- Carries the right end of a laser cutter's crossbeam along its bed, in dust and oil. 100 a year.
- Datum, mm: x outward from inner side, y rearward from beam's front, z up from underside.
- Two guide blocks: 70 wide, inner side x 51, centres y −95 and 744, tops z 17, four M8 on 50 x 50. Beside each, a gib with a 30° flank, drawn up by two M8 at x 140, 94 apart.
- Beam foot: 366 long, centred x 208, sole z 85, 80 wide heel at y 406, four M10 at y 389, 100 apart.
- Two wedges, 30° flanks, 30 wide at z 100: centres x 100 and 316, y −14; two M8 each, 95 apart. They push the foot 24 kN rearward.
- Two M16 setting screws: y 26 and 342, z 114, against the beam's end at x 423 ± 5.
- Drive: 130 spigot at (274, 537), face z 50, six M10 (190 x 66 pitch), 3.7 kN along y.
- Oiler: 30 hole at (240, 737), M8 at (218, 720) and (262, 754). Covers: M8 at (262, −140), (262, −60), (422, 671) and (422, 791). Fittings on the inner side: M8 at y −139, −58 and −13, z 24.
- Bellows at front and rear end: two M6 each, x 353 and 373, z 21. An oil line passes under the beam at x 396 to 421.

Cut from solid, this part would start as a 158 kg block. I sand-cast it in A356, then mill its seats. The underside is hollowed into rooms with 2° draft and 25 mm corners.

Metal stays where the screws need it. The deck under the foot is 23 mm thick, for M10 threads. Two 15 mm ribs cross beneath it. A solid bar between the hollows takes the wedge screws. Over the guide blocks 43 mm remain, or 25 mm under the screw seats.

The rear shoulder is 14 mm thick. The heel's 24 kN shears it with 24,000 / (80 x 14) = 21 MPa, and presses 50 MPa into its 80 x 6 mm contact. I size the casting for a yield of 85 MPa.

The front rim's ramp and the channel's outer flank share the 30° angle, so one cutter makes both. A 20 mm lip gives the setting screws 1.25 diameters of thread. The drive's 140 mm opening lets its spigot shift 5 mm to set the mesh.

The part in FreeCAD (millimetres):

```python
"""Saddle right."""

import math

import FreeCAD as App
import Part
from FreeCAD import Vector

MOUTH = 0.5  # chamfer of tapped holes
LEAD_IN = 1
BEAM_DEPTH = 368
FITTING_THREAD = 8  # covers, oiler, fittings on the inner side
FOOT_LENGTH = 366
FOOT_REAR = 406  # a flange behind the beam, where its bolts can be reached on the machine
FOOT_BOLT = 10  # from above into the saddle
FOOT_BOLT_Y = 389
FOOT_BOLT_PITCH = 100
SADDLE_WIDTH = 448
SADDLE_FRONT = -167
SADDLE_REAR = 816
SADDLE_CORNER = 8
WING_Z = 60
SEAT_Z = 85
SEAT_REAR = 420  # under the foot's flange
SEAT_RADIUS = 12
FOOT_X = 208
RIM_FRONT = -36
RIM_REAR = -29
RIM_Z = 100
NOTCH = (396, 421)  # way for an oil line under the beam
SHOULDER_Z = 93  # datum behind the foot
LIP_THICK = 20
LIP_Z = 133
LIP_LEAD_IN = 3
ADJUSTER = 16
ADJUSTER_Y = (26, BEAM_DEPTH - 26)
ADJUSTER_Z = 114
CHANNEL = (51, 147)  # at its ceiling
CHANNEL_DEPTH = 17
BLOCK_WIDTH = 70  # narrow size 35 guide block, ISO 12090-1: four M8 on 50 x 50
BLOCK_PATTERN = 50
BLOCK_INSET = 72
BLOCK_HOLE = 9
BLOCK_BORE = 22
BLOCK_BORE_DEPTH = 18
CLAMP_X = 140  # screws of the gib that clamps a block sideways
CLAMP_PITCH = 94
CLAMP_BORE = 15
DRIVE_X, DRIVE_Y = 274, 537
DRIVE_POCKET = (266, 208)
DRIVE_POCKET_DEPTH = 10
DRIVE_POCKET_RADIUS = 12
DRIVE_OPENING = 140  # for a reducer's 130 spigot, with room to set the mesh
DRIVE_THREAD = 10
DRIVE_PATTERN = (190, 66)
OILER = (240, 737)
OILER_D = 30
OILER_SCREW = (22, 17)
COVER_HOLES = [(262, -140), (262, -60), (422, 671), (422, 791)]
BELLOWS_THREAD = 6
BELLOWS_X = (353, 373)
BELLOWS_Z = 21
SIDE_HOLES_Y = (-139, -58, -13)
SIDE_HOLES_Z = 24
TOOLING_D = 6.6  # holes that hold the casting down for its first cut
TOOLING_HOLES = [(110, 115), (310, 115), (110, 255), (310, 255)]
CAST_STOCK = 4
DRAFT = 2
DECK_Z = 62  # underside of the seat
HOLLOW_CORNER = 25
HOLLOW_FILLET = 6
RIB = 15
RIB_X, RIB_Y = 201, 177  # inner and front side of the two ribs that cross under the seat
HOLLOWS = [  # cast into the underside: x0, x1, y0, y1 at the mouth, z of the ceiling
    (175, 254, -143, -26, 44), (270, 424, -143, -26, 44),
    (24, RIB_X, 4, RIB_Y, DECK_Z), (RIB_X + RIB, 424, 4, RIB_Y, DECK_Z),
    (24, RIB_X, RIB_Y + RIB, 408, DECK_Z), (RIB_X + RIB, 424, RIB_Y + RIB, 338, DECK_Z), (RIB_X + RIB, 384, 353, 408, DECK_Z),
    (24, 120, 426, 650, 44), (135, 424, 426, 650, 30),
    (175, 424, 676, 792, 44),
]
WEDGE_LENGTH = 150
WEDGE_WIDTH = 30
WEDGE_ANGLE = 30
WEDGE_SCREW = 8
WEDGE_SCREW_PITCH = 95
WEDGE_THREAD_DEPTH = 22
LIP_X = SADDLE_WIDTH - LIP_THICK
DRIVE_Z = WING_Z - DRIVE_POCKET_DEPTH
WEDGE_SLOPE = math.tan(math.radians(WEDGE_ANGLE))
WEDGE_Y = RIM_REAR + WEDGE_WIDTH / 2
RIM_ROOT = RIM_REAR + (RIM_Z - SEAT_Z) * WEDGE_SLOPE
CHANNEL_MOUTH = CHANNEL[1] + CHANNEL_DEPTH * WEDGE_SLOPE
SEAT_OUTLINE = [(0, RIM_FRONT), (0, SEAT_REAR), (NOTCH[0], SEAT_REAR), (NOTCH[0], BEAM_DEPTH),
                (SADDLE_WIDTH, BEAM_DEPTH), (SADDLE_WIDTH, RIM_FRONT)]


def row(count, pitch, middle=0):
    return [middle + (i - (count - 1) / 2) * pitch for i in range(count)]


FOOT_BOLTS = [(x, FOOT_BOLT_Y) for x in row(4, FOOT_BOLT_PITCH)]
WEDGES_X = row(2, FOOT_LENGTH - WEDGE_LENGTH)
WEDGE_SCREWS = [(x, WEDGE_Y) for middle in WEDGES_X for x in row(2, WEDGE_SCREW_PITCH, middle)]
BLOCKS_Y = (SADDLE_FRONT + BLOCK_INSET, SADDLE_REAR - BLOCK_INSET)
BLOCK_X = CHANNEL[0] + BLOCK_WIDTH / 2
BLOCK_HOLES = [(x, y) for middle in BLOCKS_Y for y in row(2, BLOCK_PATTERN, middle) for x in row(2, BLOCK_PATTERN, BLOCK_X)]
CLAMP_HOLES = [(CLAMP_X, y) for middle in BLOCKS_Y for y in row(2, CLAMP_PITCH, middle)]
DOWN = Vector(0, 0, -1)
BACK = Vector(0, 1, 0)
FORE = Vector(0, -1, 0)
RIGHT = Vector(1, 0, 0)
LEFT = Vector(-1, 0, 0)
SADDLE_TAPS = [
    (FOOT_BOLT, SEAT_Z - DECK_Z, True, DOWN, [(FOOT_X + x, y, SEAT_Z) for x, y in FOOT_BOLTS]),
    (WEDGE_SCREW, WEDGE_THREAD_DEPTH, False, DOWN, [(FOOT_X + x, y, SEAT_Z) for x, y in WEDGE_SCREWS]),
    (DRIVE_THREAD, 2 * DRIVE_THREAD, True, DOWN, [(x, y, DRIVE_Z) for x in row(2, DRIVE_PATTERN[0], DRIVE_X)
                                                  for y in row(3, DRIVE_PATTERN[1], DRIVE_Y)]),
    (FITTING_THREAD, 2 * FITTING_THREAD, True, DOWN, [(OILER[0] + s * OILER_SCREW[0], OILER[1] + s * OILER_SCREW[1], WING_Z) for s in (-1, 1)]),
    (FITTING_THREAD, 2 * FITTING_THREAD, False, DOWN, [(x, y, WING_Z) for x, y in COVER_HOLES]),
    (FITTING_THREAD, 2 * FITTING_THREAD, False, RIGHT, [(0, y, SIDE_HOLES_Z) for y in SIDE_HOLES_Y]),
    (BELLOWS_THREAD, 2 * BELLOWS_THREAD, False, BACK, [(x, SADDLE_FRONT, BELLOWS_Z) for x in BELLOWS_X]),
    (BELLOWS_THREAD, 2 * BELLOWS_THREAD, False, FORE, [(x, SADDLE_REAR, BELLOWS_Z) for x in BELLOWS_X]),
    (ADJUSTER, LIP_THICK, True, LEFT, [(SADDLE_WIDTH, y, ADJUSTER_Z) for y in ADJUSTER_Y]),
]


def polygon(points):
    """Flat face with the given corners."""
    return Part.Face(Part.makePolygon(points + points[:1]))


def rounded_rectangle(x0, x1, y0, y1, radius, z):
    """Level wire with rounded corners."""
    corners = [(x1 - radius, y1 - radius), (x0 + radius, y1 - radius),
               (x0 + radius, y0 + radius), (x1 - radius, y0 + radius)]
    arcs = [Part.makeCircle(radius, Vector(x, y, z), Vector(0, 0, 1), 90 * i, 90 * i + 90)
            for i, (x, y) in enumerate(corners)]
    edges = []
    for i, arc in enumerate(arcs):
        following = arcs[(i + 1) % 4]
        edges += [arc, Part.makeLine(arc.Vertexes[-1].Point, following.Vertexes[0].Point)]
    return Part.Wire(edges)


def upright_holes(diameter, points, z0, z1):
    return [Part.makeCylinder(diameter / 2, z1 - z0, Vector(x, y, z0)) for x, y in points]


def tapped_hole(thread, depth, point, way):
    """Hole that goes in along way, with its chamfered mouth at point."""
    mouth = thread / 2 + MOUTH
    hole = Part.makeCylinder(thread / 2, depth, point, way)
    return hole.fuse(Part.makeCone(mouth, 0, mouth, point, way))


def saddle_hollows():
    """The rooms between the ribs of the saddle's underside, with their draft and fillets."""
    rooms = []
    for x0, x1, y0, y1, ceiling in HOLLOWS:
        inset = (ceiling + CAST_STOCK) * math.tan(math.radians(DRAFT))
        bottom = rounded_rectangle(x0, x1, y0, y1, HOLLOW_CORNER, -CAST_STOCK)
        top = rounded_rectangle(x0 + inset, x1 - inset, y0 + inset, y1 - inset, HOLLOW_CORNER - inset, ceiling)
        room = Part.makeLoft([bottom, top], True, True)
        rooms.append(room.makeFillet(HOLLOW_FILLET, [e for e in room.Edges if e.CenterOfMass.z > ceiling - 0.01]))
    return rooms


def make_saddle_right():
    # Wings
    wings = Part.makeBox(SADDLE_WIDTH, SADDLE_REAR - SADDLE_FRONT, WING_Z, Vector(0, SADDLE_FRONT, 0))
    wings = wings.makeChamfer(SADDLE_CORNER, [e for e in wings.Edges if abs(e.CenterOfMass.z - WING_Z / 2) < 0.01])
    # Raised seat with its front rim
    seat = polygon([Vector(x, y, WING_Z) for x, y in SEAT_OUTLINE]).extrude(Vector(0, 0, SEAT_Z - WING_Z))
    seat = seat.makeFillet(SEAT_RADIUS, [e for e in seat.Edges if abs(e.CenterOfMass.x - NOTCH[0]) < 0.01
                                         and abs(e.CenterOfMass.y - BEAM_DEPTH) < 0.01])
    rim = [Part.makeBox(x1 - x0, RIM_REAR - RIM_FRONT, RIM_Z - SEAT_Z, Vector(x0, RIM_FRONT, SEAT_Z))
           for x0, x1 in ((0, NOTCH[0]), (NOTCH[1], SADDLE_WIDTH))]
    # Ramp for the wedges, and the shoulder that they push the foot against
    ramp = polygon([Vector(0, RIM_REAR, SEAT_Z), Vector(0, RIM_ROOT, SEAT_Z), Vector(0, RIM_REAR, RIM_Z)])
    shoulder = polygon([Vector(0, FOOT_REAR, SEAT_Z), Vector(0, SEAT_REAR, SEAT_Z), Vector(0, SEAT_REAR, SHOULDER_Z),
                        Vector(0, FOOT_REAR + LEAD_IN, SHOULDER_Z), Vector(0, FOOT_REAR, SHOULDER_Z - LEAD_IN)])
    ramp = ramp.extrude(Vector(NOTCH[0], 0, 0))
    shoulder = shoulder.extrude(Vector(NOTCH[0], 0, 0))
    # Lip for the adjusting screws
    lip = polygon([Vector(LIP_X, 0, SEAT_Z), Vector(SADDLE_WIDTH, 0, SEAT_Z), Vector(SADDLE_WIDTH, 0, LIP_Z),
                   Vector(LIP_X + LIP_LEAD_IN, 0, LIP_Z), Vector(LIP_X, 0, LIP_Z - LIP_LEAD_IN)])
    lip = lip.extrude(Vector(0, BEAM_DEPTH, 0))
    saddle = wings.fuse([seat] + rim + [ramp, shoulder, lip]).removeSplitter()
    # Underside
    saddle = saddle.cut(saddle_hollows())
    channel = polygon([Vector(CHANNEL[0], SADDLE_FRONT, 0), Vector(CHANNEL_MOUTH, SADDLE_FRONT, 0),
                       Vector(CHANNEL[1], SADDLE_FRONT, CHANNEL_DEPTH), Vector(CHANNEL[0], SADDLE_FRONT, CHANNEL_DEPTH)])
    saddle = saddle.cut(channel.extrude(Vector(0, SADDLE_REAR - SADDLE_FRONT, 0)))
    saddle = saddle.cut(upright_holes(TOOLING_D, TOOLING_HOLES, 0, SEAT_Z))
    # Drive seat
    length, width = DRIVE_POCKET
    pocket = Part.Face(rounded_rectangle(DRIVE_X - length / 2, DRIVE_X + length / 2,
                                         DRIVE_Y - width / 2, DRIVE_Y + width / 2, DRIVE_POCKET_RADIUS, DRIVE_Z))
    saddle = saddle.cut(pocket.extrude(Vector(0, 0, DRIVE_POCKET_DEPTH)))
    saddle = saddle.cut(upright_holes(DRIVE_OPENING, [(DRIVE_X, DRIVE_Y)], 0, WING_Z)
                        + upright_holes(OILER_D, [OILER], 0, WING_Z))
    # Guide blocks and their gibs
    saddle = saddle.cut(upright_holes(BLOCK_HOLE, BLOCK_HOLES + CLAMP_HOLES, 0, WING_Z))
    saddle = saddle.cut(upright_holes(BLOCK_BORE, BLOCK_HOLES, WING_Z - BLOCK_BORE_DEPTH, WING_Z)
                        + upright_holes(CLAMP_BORE, CLAMP_HOLES, WING_Z - BLOCK_BORE_DEPTH, WING_Z))
    for thread, length, through, way, points in SADDLE_TAPS:
        depth = length + 1 if through else length
        saddle = saddle.cut([tapped_hole(thread, depth, Vector(*point), way) for point in points])
    return saddle.removeSplitter()


result = make_saddle_right()
Part.show(result)
```
